This shaft carries the turntable of a welding cell and turns it half a turn at a time. Heights are above the floor.

From below it takes a self-locking KM9 locknut (M45 x 1.5) at 339.5 to 349.5, then a driving gear with a 50 mm bore up to 403.5, keyed 14 x 9 x 40 with the key's middle at 377.5. A taper roller bearing of 55 mm bore sits at 403.5 to 426.5 and one of 60 mm bore at 688 to 711, wide ends outward. The locknut preloads both through the gear. A 72 mm lip seal runs at 712 to 722. The table's hub, 64 mm bore, sits at 725 to 760, keyed 18 x 11 x 32 about 743. The table above it has a 64.4 mm hole, 18 mm deep, to be centred.

Worst torque is 375 N m, when the drive's brake closes; the gear then pushes sideways with 5.3 kN at 365.4. Bending is 360 N m at the upper bearing. We need 60 a year.

Everything slides on from one end or the other, so the shaft is turned from C45 with its diameters stepping up from the foot: 45 for the nut, 50 for the gear, 55 and 60 for the bearings. A 72 mm collar then stops the upper bearing and is also the seal's track. Above it, 64 mm takes the hub and runs on 12 mm into the table's hole to centre it.

The bearing seats are ground 0.03 mm over size, so the cones don't creep. The 55 mm seat starts 1 mm above the bearing's lower face, so the gear presses on the cone and not on the shaft's step. Between the bearings it is 58 mm, so the upper cone slides over it to its seat.

Bending on 58 mm gives at most 32 × 360,000 / (π × 58³) = 19 MPa, and the gear's push bends the 50 mm part about as much. The hub's keyseat is the harder place: 375 N m / 32 mm = 12 kN on 14 mm of straight flank, 5.3 mm high, is about 160 MPa, which C45 bears.

CAD program (build123d, mm):

```python
"""Spindle shaft."""

from collections import namedtuple
from build123d import *

T10 = 9.53
LEAD_IN = 0.5
CONE_PRESS = 0.03
SHELF_TOP = 418
SHIM = 1  # washers over the flange of the bearings' housing, peeled to set the table true
TABLE_UNDER = 760
TABLE_BORE = 64
COLUMN_TOP = 722
COLUMN_SEAT = SHELF_TOP - T10 - SHIM
COLUMN_FOOT = COLUMN_SEAT - 15
BEARING_DEPTH, BEARING_W, HUB_FOOT = 34, 23, 725
GUIDE_TOP = 316
CARRIAGE_H = 24
RACK_Z = GUIDE_TOP + CARRIAGE_H + T10
CUT = Mode.SUBTRACT


def polygon(points, radius=0):
    with BuildSketch() as shape:
        with BuildLine():
            Polyline(*points, close=True)
        make_face()
        if radius:
            fillet(shape.vertices(), radius)
    return shape.sketch


def spun(profile, mode=Mode.ADD):
    """A profile (radius, z) revolved about z."""
    revolve(Plane.XZ * polygon(profile), Axis.Z, mode=mode)


def stepped(outside, inside=(), edge=LEAD_IN):
    """The profile of a turned piece from its steps (diameter, from, to), with its outer corners chamfered."""
    inside = inside or [(0, outside[0][1], outside[-1][2])]
    points = [Vector(d / 2, z) for d, *ends in outside for z in ends] + [Vector(d / 2, z) for d, *ends in inside for z in ends][::-1]
    profile = []
    for before, p, after in zip(points[-1:] + points, points, points[1:] + points[:1]):
        if edge and p.X > 0 and (p - before).cross(after - p).Z > 0 and min((p - before).length, (after - p).length) > 2.4 * edge:
            profile += [p + (q - p).normalized() * edge for q in (before, after)]
        else:
            profile.append(p)
    return [(p.X, p.Y) for p in profile]


Turned = namedtuple("Turned", "profile cuts", defaults=((),))
LOWER_BEARING, UPPER_BEARING = COLUMN_FOOT + BEARING_DEPTH - BEARING_W, COLUMN_TOP - BEARING_DEPTH + BEARING_W
SHAFT_FOOT = RACK_Z - 13
PINION_KEY, HUB_KEY = (50, 14, 9, 40, RACK_Z + 28), (TABLE_BORE, 18, 11, 32, HUB_FOOT + 18)  # DIN 6885: shaft, width, height, length, middle
SPINDLE_SHAFT = Turned(
    stepped(
        [
            (45, SHAFT_FOOT, RACK_Z + 5),
            (50 - 0.03, RACK_Z + 5, LOWER_BEARING + 1),
            (55 + CONE_PRESS, LOWER_BEARING + 1, LOWER_BEARING + BEARING_W + 2),
            (58, LOWER_BEARING + BEARING_W + 2, UPPER_BEARING - BEARING_W - 2),
            (60 + CONE_PRESS, UPPER_BEARING - BEARING_W - 2, UPPER_BEARING),
            (72, UPPER_BEARING, HUB_FOOT),
            (TABLE_BORE + 0.04, HUB_FOOT, TABLE_UNDER + 12),
        ],
        edge=0.4,
    )
)


def keyseat_floor(key):
    shaft, _, height, *_ = key
    return shaft / 2 - 0.6 * height


def key_outline(key):
    with BuildSketch(Plane.YZ.offset(keyseat_floor(key))) as shape:
        with Locations((0, key[4])):
            SlotOverall(key[3], key[1], rotation=90)
    return shape.sketch


with BuildPart() as shaft:
    spun(SPINDLE_SHAFT.profile)
    for key in (PINION_KEY, HUB_KEY):
        extrude(key_outline(key), 12, mode=CUT)

result = shaft.part
```
